The drive under a small feeder bowl needs a cover round its magnet and springs. It must go on after the drive is built.

Heights are from the base's flange, angles from the first spring pack, anticlockwise seen from above.
1. The base has a round step, 156 mm across and 9 high, with M3 threads 4.5 mm up at 60, 172, 188 and 300 degrees.
2. A disc 150 mm across moves above it, from 96 to 105 mm, with the bowl directly on top. It twists 0.15 degrees each way at 100 Hz and must touch nothing.
3. Three spring packs stand at 0, 120 and 240 degrees, leaning 20 degrees clockwise toward the top, with bolts 67 mm apart about a middle at 52.5 mm. They must be visible for inspection.
4. The magnet's 220 V cord, whose earth core is joined to the base, leaves at -34 degrees, 25 mm up, in a snap-in grommet for a 9 mm hole in 1 mm sheet.

Make 20 a year.

A rolled sleeve of 1 mm DC01 suits both the round step and the cord's grommet. It is laser-cut flat with all its openings, rolled to 156 mm inside and powder coated.

I leave the seam open by 2 mm. The sleeve can then be sprung over the finished drive, and the screws draw it tight on the step. Two of them sit 8 degrees to each side of the seam, where it would otherwise gape.

The sleeve is 101 mm high. It overlaps the moving disc by 5 mm, which hides the joint, and stays nearly 3 mm away from it all round and 4 mm below the bowl.

Three windows, 16 x 73 mm, lean 20 degrees with the springs, so each pack can be seen from bolt to bolt. They also let dust in, which I accept, since the drive has no bearings. The cord's hole lies between two windows.

The sleeve needs a sure earth, since the magnet inside runs on 220 V and the powder coat alone would part the sleeve from the earthed base. So a masking dot keeps a ring 8 mm across bare on the outside, round the screw hole at 60 degrees, and a serrated M3 washer under that screw's head bears on the bare steel. This screw goes in without the thread locker that the feeder's other screws get, since its thread is the earth's only way to the base and the locker could insulate it; the washer locks it instead.

CAD program (FreeCAD, mm):

```python
"""Right drive cover; z = 0 is the top of the base's step, 9 above its flange.
For its earth, the outside is left uncoated, 8 across, round the screw hole at 60 degrees."""

import math
import FreeCAD as App
import Part
from FreeCAD import Vector

RIGHT = 1  # hand of a station; a right-hand bowl feeds anticlockwise
CLEARANCE = {3: 3.4, 4: 4.5, 5: 5.5, 6: 6.6, 8: 9, 12: 13.5}
spigot, room, disc, pad = (156, 9), 87, (150, 9), (72, 6)
centres, post, cover_screw = 67, (14, 20), 3
SPRING_STATIONS = (0, 120, 240)
SPRING_LEAN = 20
COVER_T, COVER_SEAM, COVER_SCREWS, COVER_WINDOW, COVER_CABLE = 1, 2, (-8, 8, 120, 240), 16, 9
hand, seam, cable = RIGHT, 180, -34  # seam, cable: angles from the first spring pack


def polar(r, angle, z=0):
    return Vector(r * math.cos(math.radians(angle)), r * math.sin(math.radians(angle)), z)


def cover_screws():
    return [seam + angle for angle in COVER_SCREWS]


def cover_height():
    return spigot[1] + room + disc[1] - 4


def cover_cable_z():
    return pad[1] + post[1] / 2


def drive_cover():
    """Its seam is open, so it springs over the base, and the screws draw it tight."""
    r = spigot[0] / 2
    outer = r + COVER_T
    gap = math.degrees(COVER_SEAM / 2 / r)
    start, middle, end = seam + gap, seam + 180, seam + 360 - gap
    z = -spigot[1]
    profile = Part.Wire([
        Part.Arc(polar(outer, start, z), polar(outer, middle, z), polar(outer, end, z)).toShape(),
        Part.LineSegment(polar(outer, end, z), polar(r, end, z)).toShape(),
        Part.Arc(polar(r, end, z), polar(r, middle, z), polar(r, start, z)).toShape(),
        Part.LineSegment(polar(r, start, z), polar(outer, start, z)).toShape(),
    ])
    cover = Part.Face(profile).extrude(Vector(0, 0, cover_height()))

    cuts = []
    for angle in cover_screws():
        cuts.append(Part.makeCylinder(CLEARANCE[cover_screw] / 2, 3, polar(r - 1, angle, -spigot[1] / 2), polar(1, angle)))
    cuts.append(Part.makeCylinder(COVER_CABLE / 2, 3, polar(r - 1, cable, cover_cable_z()), polar(1, cable)))
    for station in SPRING_STATIONS:  # the small drives show their springs
        height = centres + 6
        window = Part.makeBox(20, COVER_WINDOW, height, Vector(-10, -COVER_WINDOW / 2, -height / 2))
        window.rotate(Vector(0, 0, 0), Vector(1, 0, 0), hand * SPRING_LEAN)
        window.translate(Vector(r, 0, room / 2 - 2))
        window.rotate(Vector(0, 0, 0), Vector(0, 0, 1), station)
        cuts.append(window)
    return cover.cut(cuts)


result = drive_cover()
Part.show(result)
```
